Dust and fingers must stay out of the key and lamp openings of a 480 V hand-held tester. Please design the layer that closes them. It lies under a 0.5 mm face label of 61 × 99 mm, in a 61.5 × 99.5 mm pocket of the case's panel, both centred on (0, 65) in mm with y up the centreline. The pocket will be cut to suit your thickness. Keys at (0, 33.5) and (±20, 33.5) work in 11 mm square openings; their flat tops are 9.6 mm across, lie 0.05 mm below this layer and must be pressed through it by 0.3 mm. Lamps at (0, 61), (0, 107) and (±20.5, 107) shine through it. Two 9 mm switch bushes at (±16.5, 82) and a 3.3 mm stud at (0, 50) pass through.

The layer has to be clear, tough and easy to flex, which points to polyester film. I take 0.15 mm. Bending stiffness goes with the cube of thickness, so a film as thick as the 0.5 mm label would be (0.5 / 0.15)³ = 37 times as stiff under the finger.

It stays closed over all keys and lamps. Only the bushes, with 9.5 mm holes, and the stud, with a 4 mm hole, pass through.

The finger pushes the middle of the film down 0.35 mm, and the film pushes the key. From the edge of the 11 mm opening to its middle, that lengthens each half by √(5.5² + 0.35²) − 5.5 = 0.011 mm, or 0.2%. To follow the key's whole flat top, the film would have to drop within a margin of 0.7 mm and stretch by 2 × (√(0.7² + 0.35²) − 0.7) / 11 = 1.5%. At 4 GPa that takes 60 N/mm² × 0.15 mm × 0.35 / 0.78 = 4 N per mm of edge, or some 150 N round the key, which no finger gives. So the keys are to be pressed near their middle. The force this takes, and the film's life at the edge of the opening, are to be tested.

The shape is flat with round holes and 0.75 mm corners, so one simple die cuts it.

CAD program (CadQuery, mm):

```python
"""Key membrane."""

import cadquery as cq

FOIL_R = 0.75
MEMBRANE_T = 0.15
KEY_FOIL, KEY_FOIL_Y = (61, 99), 65
KNOBS = [(x, 82) for x in (-16.5, 16.5)]
ELECTRODE = (0, 50)
KNOB_HOLES = (KNOBS, 9.5)
MEMBRANE_HOLES = [KNOB_HOLES, ([ELECTRODE], 4)]
KEY_MEMBRANE = KEY_FOIL, KEY_FOIL_Y, MEMBRANE_T, MEMBRANE_HOLES  # closed over keys and lamps


def make_film(size, y, thickness, holes):
    film = (
        cq.Workplane("XY")
        .center(0, y)
        .rect(*size)
        .extrude(thickness)
        .edges("|Z")
        .fillet(FOIL_R)
    )
    for spots, d in holes:
        film = film.cut(
            cq.Workplane("XY").pushPoints(spots).circle(d / 2).extrude(thickness)
        )
    return film


result = make_film(*KEY_MEMBRANE)
```
